An activated-carbon canister, 54 mm across and up to 1 kg when wet, stands upright outside the PP side wall of a bench instrument; clips steady it, but its weight needs a support of its own. From the wall's face the canister's axis is 58 mm out, and its flat lower end, 46 mm across, has a central neck 20 mm across and 11 mm long with a 10 mm hose below it. Users change the canister often and should be able to bring it in from the side; drips of solvent are likely, and 120 supports are made a year.

The support must hold the canister's end while the neck and hose hang through it. A fork does that: a 22 mm slot, open to the outside, clears the 20 mm neck by 1 mm on each side and lets the canister come in sideways.

The plate is 84 × 50 mm, so its tines reach 3 mm past the flat end and carry it on both sides of the slot. With 10 N at 58 mm, the root of 5 mm PP sheet sees 580 / 208 mm³ = 2.8 MPa, which is low enough for a permanent load.

PP welds straight to the wall, so no screws pierce the housing here. The piece is a single routed outline, and the outer corners of the tines are rounded, because hands pass them at each change.

The part in CadQuery (millimetres):

```python
"""Canister ledge."""

import cadquery as cq

WIDTH = 800
CAN_X = -458
LEDGE_L, LEDGE_W, LEDGE_T, LEDGE_SLOT, LEDGE_R = 84, 50, 5, 22, 6  # the forked ledge that it stands on


def ledge_outline():
    """The side wall lies on x = 0; the fork takes the canister's neck."""
    return (
        cq.Sketch()
        .push([(-LEDGE_L / 2, 0)])
        .rect(LEDGE_L, LEDGE_W)
        .reset()
        .push([(CAN_X + WIDTH / 2 - LEDGE_L / 2, 0)])
        .slot(LEDGE_L, LEDGE_SLOT, mode="s")
        .reset()
        .vertices("<X")
        .fillet(LEDGE_R)
        .reset()
    )


ledge = cq.Workplane("XY").placeSketch(ledge_outline()).extrude(LEDGE_T)

result = ledge
```
